We need a stop for each end of an overhead I-beam rail, to catch a 65 kg robot that runs in at 0.56 m/s. It carries a rubber buffer, 25 mm across and 25 long, with an M6 stud and a nut 10 mm across flats.

Take the rail's underside and the line of its two fixing holes as datums. Those holes are tapped M6, 34 mm apart across the rail, and the rail ends 20 mm beyond them. The flange is 68 mm wide. The buffer's axis lies 26 mm below the underside, and its back sits 32 mm from the hole line, toward the robot.

Count on 2 kN along the buffer's axis. The place is damp and dusty. Two per robot, 120 a year.

A 2 kN push 26 mm below the rail wants to peel the stop off its screws, so I make a plain angle whose foot runs on 14 mm past them and bears on the flange. It is laser-cut from 7.94 mm steel, bent once and zinc plated. The buffer's hole starts only 2.8 mm past the bend, which would pull it oval, so it is left out of the laser cutting and drilled after bending.

The worst section is the foot at the two 6.6 mm holes, where 40.8 of the 54 mm width remains. The moment is 2000 × 22 = 44 N m and the section modulus 429 mm³, which gives 103 MPa, and the push itself adds 6. S235 bears that.

The inside radius is 12 mm, one and a half times the thickness. The inner flat then starts 20 mm below the rail, so the buffer's nut just clears the bend. The top of the buffer's base overhangs the outer curve by about 6 mm, which rubber tolerates. The upright ends 14 mm below the buffer's axis.

The part in FreeCAD (millimetres):

```python
"""End stop. z = 0 is the rail's underside, x = 0 the buffer's back; the line of the fixing holes is at x = 32, and the robot comes from -x."""

import math
import FreeCAD as App
import Part
from FreeCAD import Vector

BOTH = (-1, 1)
CLEAR = {2: 2.4, 3: 3.4, 4: 4.5, 5: 5.5, 6: 6.6, 8: 9}

RAIL_SCREW_Y = 17
STOP_T, STOP_R, STOP_FOOT, STOP_DROP, STOP_WIDE, STOP_SCREW_X = 7.94, 12, 46, 40, 54, 32
BUFFER_Z = -26


def folded(thickness, radius):
    """The section of the folded sheet, on the stop's -y side."""
    outer = radius + thickness

    def at(x, z):
        return Vector(x, -STOP_WIDE / 2, z)

    def bend(r):
        """The bend's arc of this radius, from the foot to the drop."""
        mid = r * math.sqrt(0.5)
        return Part.Arc(at(outer, r - outer), at(outer - mid, mid - outer), at(outer - r, -outer)).toShape()

    return Part.Face(Part.Wire([
        Part.makeLine(at(STOP_FOOT, 0), at(outer, 0)),
        bend(outer),
        Part.makeLine(at(0, -outer), at(0, -STOP_DROP)),
        Part.makeLine(at(0, -STOP_DROP), at(thickness, -STOP_DROP)),
        Part.makeLine(at(thickness, -STOP_DROP), at(thickness, -outer)),
        bend(radius),
        Part.makeLine(at(outer, -thickness), at(STOP_FOOT, -thickness)),
        Part.makeLine(at(STOP_FOOT, -thickness), at(STOP_FOOT, 0)),
    ]))


stop = folded(STOP_T, STOP_R).extrude(Vector(0, STOP_WIDE, 0))

stop_holes = [Part.makeCylinder(CLEAR[6] / 2, STOP_T, Vector(STOP_SCREW_X, j * RAIL_SCREW_Y, -STOP_T)) for j in BOTH]
buffer_hole = Part.makeCylinder(CLEAR[6] / 2, STOP_T, Vector(0, 0, BUFFER_Z), Vector(1, 0, 0))
for hole in [*stop_holes, buffer_hole]:
    stop = stop.cut(hole)

result = stop
Part.show(result)
```
